An encoder rides on a motor shaft in its own bearings. Something must stop its housing from turning, yet let it follow the shaft.

- Housing side: two M3 threads at (±15, 11) mm from the shaft's axis, on bosses that face forward.
- Motor side: two M3 threads at (12, ±28), on posts that face rearward. Their tops lie 0.6 mm ahead of the housing's bosses.
- A hub 26 mm across passes through the middle.
- Screw heads on the housing begin 1.4 mm behind the post tops, near (±11.5, -17.5).
- One encoder count is 0.044°; bearing drag must turn the housing by far less.
- The shaft runs out by hundredths of a millimetre and grows by up to 0.1 mm along its axis.
- Little motor heat should reach the encoder.
- Vibration reaches 40 m/s².
- 30,000 a year.

Stiff in rotation and soft in every other direction: that calls for thin straps, loaded along their length when the housing tries to turn. Two straps tie the housing to a floating ring. Two more, at right angles, tie the ring to the posts, so sideways movement in either direction bends one pair.

The part is stamped from 0.6 mm stainless 301, which fills the step between posts and bosses. Holes, opening and rim are cut in one stroke, which keeps the straps flat.

Each strap is 2 mm wide and about 17 mm long. Pulled lengthwise, it gives some 193,000 x 1.2 / 17 = 14 kN/mm, so bearing drag hardly moves it. Along the shaft, 0.1 mm of growth costs only about 2 N. The narrow stainless straps also pass little heat.

The ring clears the screw heads by 0.8 mm. Its first resonance is estimated at 320 Hz; whether it keeps clear at 40 m/s² is to be tested.

The model, in FreeCAD:

```python
"""Encoder flexure. Two straps tie the housing to a ring, and two more, at right angles, tie the ring to the rear bracket.
It has no play and is stiff about the axis, but follows the shaft's run-out and growth, and passes little heat."""

import math

import FreeCAD as App
import Part
from FreeCAD import Vector

CLEARANCE = {2: 2.4, 2.5: 2.9, 3: 3.4, 4: 4.5}
POST = (12, 28)
FLEXURE_T = 0.6
FLEXURE_BOSS = (15, 11)
FLEXURE_EAR = 6.8
STRAP_W = 2
STRAP_ROOT = 9
FLEXURE_GAP = 1.3
FLEXURE_RIM = (25, 18, 14)  # half its width, and where the slants of its two ends begin
FLEXURE_POST_POINTS = [(POST[0], j * POST[1]) for j in (1, -1)]
FLEXURE_BOSS_POINTS = [(i * FLEXURE_BOSS[0], FLEXURE_BOSS[1]) for i in (1, -1)]


def outline(corners):
    """The face inside a polygon of (x, y, radius) corners, each rounded to its radius."""
    points = [Vector(x, y, 0) for x, y, radius in corners]
    arcs = []
    for i, (x, y, radius) in enumerate(corners):
        corner = points[i]
        back = points[i - 1] - corner
        ahead = points[(i + 1) % len(points)] - corner
        back.normalize()
        ahead.normalize()
        inward = back + ahead
        inward.normalize()
        half = back.getAngle(ahead) / 2
        reach = radius / math.tan(half)
        arcs.append((corner + back * reach, corner + inward * (radius / math.sin(half) - radius), corner + ahead * reach))
    edges = []
    for i, arc in enumerate(arcs):
        edges.append(Part.LineSegment(arcs[i - 1][2], arc[0]).toShape())
        edges.append(Part.Arc(*arc).toShape())
    return Part.Face(Part.Wire(edges))


def mirrored(half):
    return half + [(-x, y, radius) for x, y, radius in half[::-1]]


def strap_corners(across, along):
    """One strap of the flexure, which runs along y from its root to an ear: up its inner edge, round the ear and down its outer edge."""
    ear, half = FLEXURE_EAR / 2, STRAP_W / 2
    side = [(half, along - ear, 0.5), (ear, along - ear, 1.8), (ear, along + ear, 3)]
    return [(across - x, y, radius) for x, y, radius in side] + [(across + x, y, radius) for x, y, radius in side[::-1]]


def flexure_opening():
    (x, y), free = FLEXURE_BOSS, FLEXURE_EAR / 2 + FLEXURE_GAP
    return mirrored([(x - STRAP_W / 2, STRAP_W / 2 - x, 8), *strap_corners(x, y), (x + STRAP_W / 2, -STRAP_ROOT, 1.8), (x + free, -STRAP_ROOT, 1.8), (x + free, y + free, 3)])


def flexure_rim():
    (along, across), (half, wide, narrow) = POST, FLEXURE_RIM
    edge = across - FLEXURE_EAR / 2 - FLEXURE_GAP
    side = [(wide, half, 3), (edge, wide + 1, 3), (edge, -STRAP_ROOT, 1.8), (across - STRAP_W / 2, -STRAP_ROOT, 1.8), *strap_corners(across, along),
            (across + STRAP_W / 2, -narrow - 1, 2), (narrow, -half, 3)]
    return [(y, x, radius) for x, y, radius in mirrored(side)]


thickness = Vector(0, 0, FLEXURE_T)
part = outline(flexure_rim()).extrude(thickness)
part = part.cut(outline(flexure_opening()).extrude(thickness))
for x, y in FLEXURE_BOSS_POINTS + FLEXURE_POST_POINTS:
    part = part.cut(Part.makeCylinder(CLEARANCE[3] / 2, FLEXURE_T, Vector(x, y, 0)))

result = part
Part.show(result)
```
